The front half of a robot's left upper-arm cover hides the metal inside and gives the arm its rounded shape; 11 are needed a year. From the point where the shoulder's axis leaves the torso's skin, in mm with x outward and z up, a 40 mm hub runs out along the axis to x = 57 and a bolt head ends at 75; the elbow lies at x = 62, z = −243, and its block, 52 wide and reaching 25 forward, rises to z = −194; an ear at its side, with its face 12 forward and a recess 10.6 wide before it, takes a small screw from the front at (32, −202). The rear half meets this one in the plane of the axis and takes a screw at (9, 59); the cover turns with the arm, must stay 4 off the torso, and the forearm's top reaches z = −223.

A double-curved shell with screw posts would need a mould, which 11 a year don't repay. I print it in PA12 powder and paint it; the process needs no draft or supports.

The wall is 2.5; above z = 57 the tip is solid, up to 11 thick. The outside swells to 118 from the torso and 49 forward, which clears the hub and its bolt. The side toward the torso is cut flat at x = 4. That wall closes round the hub with a half hole of 40.2, so it hides the inside and steadies the cover. The lower end stops at z = −222, 1 short of the forearm, with an opening 0.3 larger than the elbow block on each side.

Two posts run from the front face inward, 12 thick at the top and 10 at the elbow. Each has a 3.2 hole and a 6.5 seat for the screw's head. Both seats sink the head below the surface. At the elbow the surface lies only 32.7 forward, and from a seat at 31 a head 2.3 high would stand 0.6 proud. So that seat lies 29 forward, and the head ends 1.4 below the surface.

The model, in FreeCAD:

```python
"""Left arm front."""

import math
import FreeCAD as App
import Part
from FreeCAD import Vector

ARM_HUB_D = 40
ARM_GAP = 4  # from the torso, room for the scatter of its moulded skin
ARM_X = 62
ARM_WALL = 2.5
UPPER_ROWS = [(-68, -14, 14, 6, 2.2), (-65, -26, 31, 14, 2.2), (-55, -40, 56, 26, 2.2), (-33, -46, 84, 39, 2.3), (0, -40, 105, 47, 2.4), (45, -20, 117, 49, 2.4),
              (80, -1, 118, 47, 2.4), (115, 5, 115, 44, 2.4), (166, 12, 110, 40, 2.6), (212, 18, 105, 36, 2.9), (222, 21, 103, 33, 3)]
UPPER_SCREWS = [(9, 59, 17), (32, -202, 29)]  # across, height, depth of the head's seat
TONGUE_W = 52


def block(x0, x1, y0, y1, z0, z1):
    return Part.makeBox(x1 - x0, y1 - y0, z1 - z0, Vector(x0, y0, z0))


def rod(d, a, b, spot):
    """A cylinder from a to b along Y; the spot gives x and z."""
    x, z = spot
    return Part.makeCylinder(d / 2, abs(b - a), Vector(x, a, z), Vector(0, b - a, 0))


def spline(points, start, end):
    """The smooth cubic through points at the parameters 0, 1, 2, ... with the derivatives start and end at its ends."""
    last = len(points) - 1
    poles = [points[0], points[0] + start / 3, *points[1:-1], points[-1] - end / 3, points[-1]]
    # the poles settle quickly, as each depends mostly on its own point
    for _ in range(40):
        for k in range(1, last):
            before = 3 if k == 1 else 2
            after = 3 if k == last - 1 else 2
            poles[k + 1] = (points[k] * 12 - poles[k] * before - poles[k + 2] * after) / (12 - before - after)
    curve = Part.BSplineCurve()
    curve.buildFromPolesMultsKnots(poles, [4] + [1] * (last - 1) + [4], [float(k) for k in range(last + 1)], False, 3)
    return curve


def section(down, x0, x1, deep, n, back):
    """The level outline at z = -down: x0 to x1 wide at y = back, and forward to y = -deep. n: 2 an ellipse, 3 full, 6 nearly square."""
    x, half, high = (x0 + x1) / 2, (x1 - x0) / 2, deep + back
    fine = []
    for k in range(401):
        t = k * math.pi / 400
        rise = abs(math.sin(t)) ** (2 / n) if 0 < k < 400 else 0
        fine.append(Vector(x + half * math.copysign(abs(math.cos(t)) ** (2 / n), math.cos(t)), back - high * rise, -down))
    run = [0]
    for a, b in zip(fine, fine[1:]):
        run.append(run[-1] + (b - a).Length)
    points, i = [fine[0]], 0
    for k in range(1, 12):
        s = run[-1] * k / 12
        while run[i + 1] <= s:
            i += 1
        points.append(fine[i] + (fine[i + 1] - fine[i]) * ((s - run[i]) / (run[i + 1] - run[i])))
    points.append(fine[-1])
    pace = run[-1] / 12
    curve = spline(points, Vector(0, -pace, 0), Vector(0, pace, 0))
    return Part.Wire([curve.toShape(), Part.LineSegment(fine[-1], fine[0]).toShape()])


def even(rows):
    """Rows at even steps, on curves that pass through the given ones and never overshoot them: a loft through uneven sections bulges."""
    steps = [math.hypot(b[0] - a[0], max(abs(v - u) for u, v in zip(a[1:4], b[1:4]))) for a, b in zip(rows, rows[1:])]
    rates = [[(v - u) / h for u, v in zip(a, b)] for a, b, h in zip(rows, rows[1:], steps)]
    slopes = [rates[0], *([2 * p * q / (p + q) if p * q > 0 else 0 for p, q in zip(a, b)] for a, b in zip(rates, rates[1:])), rates[-1]]
    out, count = [], min(max(round(sum(steps) / 15), 20), 40)
    for i in range(count):
        s, k = i * sum(steps) / (count - 1), 0
        while k < len(steps) - 1 and s > steps[k]:
            s, k = s - steps[k], k + 1
        t, h = s / steps[k], steps[k]
        out.append([(1 + 2 * t) * (1 - t) ** 2 * a + t * (1 - t) ** 2 * h * p + t * t * (3 - 2 * t) * b + t * t * (t - 1) * h * q
                    for a, b, p, q in zip(rows[k], rows[k + 1], slopes[k], slopes[k + 1])])
    return out


def inset(rows, wall):
    """Rows moved in by wall, measured square to the skin."""
    out = []
    for k, r in enumerate(rows):
        a, b = rows[max(k - 1, 0)], rows[min(k + 1, len(rows) - 1)]
        x0, x1, deep = [wall * math.hypot(1, (b[i] - a[i]) / (b[0] - a[0])) for i in (1, 2, 3)]
        out.append((r[0], r[1] + x0, r[2] - x1, r[3] - deep, r[4]))
    return out


def upper_body(wall):
    """The front half of the arm as a smooth solid. With wall: the room inside, which reaches 1 past the middle."""
    rows = inset(UPPER_ROWS[1:], wall) if wall else UPPER_ROWS
    back = 1 if wall else 0
    return Part.makeLoft([section(*r, back) for r in even(rows)], True, False, False, 8)


def upper_shell():
    """The front half of the left upper arm. Its flat inner wall closes round the arm hub."""
    (top_x, top_z, top_seat), (low_x, low_z, low_seat) = UPPER_SCREWS
    top, low, end = (top_x, top_z), (low_x, low_z), -UPPER_ROWS[-1][0]

    room = upper_body(ARM_WALL)
    room = room.common(block(ARM_GAP + ARM_WALL, 150, -80, 80, end + ARM_WALL, top_z - 2))
    room = room.cut(rod(12, -60, 60, top))
    room = room.cut(rod(10, -12, -60, low))

    p = upper_body(0)
    p = p.cut(block(-80, ARM_GAP, -80, 80, -300, 100))
    p = p.cut(room)
    p = p.cut(Part.makeCylinder((ARM_HUB_D + 0.2) / 2, ARM_GAP + ARM_WALL + 1, Vector(0, 0, 0), Vector(1, 0, 0)))
    p = p.cut(block(ARM_X - TONGUE_W / 2 - 0.3, ARM_X + TONGUE_W / 2 + 0.3, -25.3, 22.3, end - 1, end + ARM_WALL + 1))
    for spot, seat in ((low, low_seat), (top, top_seat)):
        p = p.cut(rod(3.2, 0, -60, spot))
        p = p.cut(rod(6.5, -seat, -60, spot))
    return p


result = upper_shell()
Part.show(result)
```
